A small toy drives, brakes and turns on the spot on two wheels, and needs grip on smooth dry floors. The bare wheel is 16 mm across and 4 mm wide, with a ridge round its middle 17 mm across, 1.2 mm wide at the foot and 0.8 mm at the crest. Its axle must stand 10 mm above the floor, and the slot in the toy's belly is 5.4 mm wide. Each wheel carries 0.5 N and brakes with 0.13 N; now and then a child leans on it with 25 N. The tyre must go on by hand and stay on, 200,000 times a year.

Braking asks for a friction of 0.13 / 0.5, about 0.25, which hard plastic may not give on a polished floor. A soft TPE ring grips better, and it is injection moulded like any other plastic.

The axle's height sets the outside at 20 mm on the wheel. The bore is 15.6 mm, so on the 16 mm rim the tyre is stretched by 2.6 % and holds itself without glue. The stretch also widens the outside: a tyre moulded at 20 mm would grow to about 20.35 mm, and the axle would stand almost 0.2 mm too high. So the outside is moulded at 19.65 mm, which the stretch brings to 20 mm. A groove inside, slightly wider than the wheel's ridge, stops it from walking off sideways when the toy spins on the spot.

It is 4 mm wide, like the wheel, which leaves 0.7 mm on either side in the slot. The outer edges are rounded by 0.8 mm, so that they don't catch while the wheel scrubs round in a turn. The mould parts in the middle plane, and the soft ring strips off the bead that forms its groove.

The model, in FreeCAD:

```python
"""Tyre."""

import FreeCAD as App
import Part
from FreeCAD import Vector

THIN_WALL = 1.2
TYRE_D = 20.0
RIM_D = 16.0
RIDGE_D = 17.0
WHEEL_WIDE = 4.0


def turned(half_profile):
    """A ring from half its section, (radius, z) with z from its middle plane outward and back."""
    profile = half_profile + [(r, -z) for r, z in half_profile[::-1]]
    points = [Vector(r, 0, z) for r, z in profile]
    section = Part.Face(Part.makePolygon(points + points[:1]))
    return section.revolve(Vector(0, 0, 0), Vector(0, 0, 1), 360)


half, web, seat = WHEEL_WIDE / 2, THIN_WALL / 2, RIM_D / 2 - 0.2  # stretched over the rim
tread = TYRE_D / 2 - 0.175  # the stretch widens the outside to TYRE_D
tyre = turned([(RIDGE_D / 2 - 0.2, web - 0.15), (seat, web + 0.05), (seat, half), (tread, half)])
rims = [e for e in tyre.Edges if isinstance(e.Curve, Part.Circle) and abs(e.Curve.Radius - tread) < 1e-4]
tyre = tyre.makeFillet(0.8, rims)

result = tyre
Part.show(result)
```
